Between a gearhead's input hub and its cam, both steel, one piece has to pass on 0.24 N m, with shocks of 0.49 N m, at up to 8,500 rpm, while the cam's axis shifts up to 0.3 mm in any direction. Taking the cam's back face as 0, the cam offers a straight slot 3 mm wide and 1.7 mm deep right across its 21 mm rim, the hub passes through as an 11.8 mm neck with two flats 7.19 mm apart, square to the slot, and a 14.5 mm washer, 0.46 mm thick, lies before a clip at 2.6 mm and needs 0.14 mm of play. The play in each direction of sliding must stay between 0.005 and 0.015 mm, because it shows at the output; the room is 25 mm across and greased, and 1,200 are needed yearly.

Two slides at right angles let the cam shift without changing its angle. I make them from one phosphor bronze disc, which slides well on steel: it is turned and parted from bar, and tongues and window are milled in one set-up, so that they stay square to each other.

The disc is 18 mm across and 2 mm thick. A larger disc gives longer tongues, and the same play then means less angle; 18 mm still keeps the tongues inside the cam's rim when it shifts. They are 2.99 mm wide and 1.5 mm high, and clear the slot's floor by 0.2 mm.

The window is 7.2 mm wide, 0.01 mm over the flats, and 12.6 mm long, so the neck can move 0.4 mm each way. Its corners have a 1.3 mm radius for the cutter. The flats end 4.68 mm from the centre and the straight sides at 5 mm, so at 0.3 mm of shift the flats stay off the corners.

The part in build123d (millimetres):

```python
"""Oldham slider. Oldham slider: its window slides along y on the hub's flats, its tongues along x in the cam's slot."""

from build123d import *

LEAD = 0.3  # lead-in chamfer
CAM_SLOT_W = 3
SLIDER_D, SLIDER_T, TONGUE_H = 18, 2, 1.5
WINDOW_W, WINDOW_L, WINDOW_R = 7.2, 12.6, 1.3
SLIDE_PLAY = 0.01  # both slides are paired to 0.005 to 0.015, which is 7 to 20 arcsec at the output
UP = (Align.CENTER, Align.CENTER, Align.MIN)


def rims(part, *corners):
    """The round edges about the axis at these (diameter, z)."""
    circles = part.edges().filter_by(GeomType.CIRCLE)
    return [e for e in circles for d, z in corners if abs(e.radius - d / 2) < 1e-4 and (e.arc_center - Vector(0, 0, z)).length < 1e-4]


with BuildPart() as slider:
    Cylinder(SLIDER_D / 2, SLIDER_T, align=UP)
    with BuildSketch():
        Circle(SLIDER_D / 2)
        Rectangle(2 * SLIDER_D, CAM_SLOT_W - SLIDE_PLAY, mode=Mode.INTERSECT)
    extrude(amount=-TONGUE_H)
    chamfer(rims(slider, (SLIDER_D, SLIDER_T), (SLIDER_D, -TONGUE_H)), LEAD)
    with BuildSketch():
        RectangleRounded(WINDOW_W, WINDOW_L, WINDOW_R)
    extrude(amount=SLIDER_T, both=True, mode=Mode.SUBTRACT)

result = slider.part
```
